- Pulls the height lock of a standing desk converter open when the user squeezes a paddle.
- Datum: the lock bar's hinge axis. The paddle's hinge axis is parallel to it, 70.5 mm outward at the same height.
- Each has a 5 mm pin 14 mm below its hinge. Both must turn through the same angle, 16.5 degrees outward from rest.
- A fixed steel ear lies in the link's own plane. It spans 10 mm to each side of the datum and reaches 6.5 mm below it.
- Along the pins there is at least 4.4 mm between the cheek or tab and the pin's head.
- Load: up to 300 N of pull; a light push on return.
- Dry office.
- 10,000 a year.

Equal cranks turn alike only if the link is as long as the distance between their hinges, so its holes are 70.5 mm apart. They are 5.2 mm, to run on the 5 mm pins.

The fixed ear limits the eyes. At full squeeze the inner pin has risen to 13.4 mm below the hinge, 6.9 mm under the ear's edge. An eye of 6 mm radius still passes with 0.9 mm to spare.

I use 3 mm S235, which fits the gap along the pins. The section beside a hole is (12 − 5.2) × 3 = 20 mm², so 300 N gives 15 MPa. Between the eyes the bar narrows to 8 mm, blended with 3 mm radii.

A press tool pierces the holes, then blanks the outline. The links are tumbled to take off the burrs, then electrocoated black. That adds about 0.02 mm to each wall and leaves the holes at 5.16 mm. Powder, at 0.06 to 0.1 mm, could take up all of their 0.2 mm of play and bind the lock.

The part in CadQuery (millimetres):

```python
"""Link, lying flat: x runs along it and z through its thickness.

The origin is midway between the holes, on one face. At rest that is 35.25 mm outward of the lock bar's hinge axis
and 14 mm below it. HINGE_Y and PADDLE_Y count from the middle of the desk.
"""

import cadquery as cq

THICK = 3
PIN_HOLE = 5.2
HINGE_Y = 271.5
LINK_W = 8
LINK_EYE_R = 6
PADDLE_Y = 342
LINK_L = PADDLE_Y - HINGE_Y

eyes = [(-LINK_L / 2, 0), (LINK_L / 2, 0)]

link = (
    cq.Workplane("XY")
    .rect(LINK_L, LINK_W)
    .extrude(THICK)
    .pushPoints(eyes)
    .circle(LINK_EYE_R)
    .extrude(THICK)
    .edges("|Z")
    .filter(lambda e: abs(e.Center().y) > 1)
    .fillet(THICK)
    .faces(">Z")
    .workplane(origin=(0, 0, THICK))
    .pushPoints(eyes)
    .hole(PIN_HOLE)
)

result = link
```
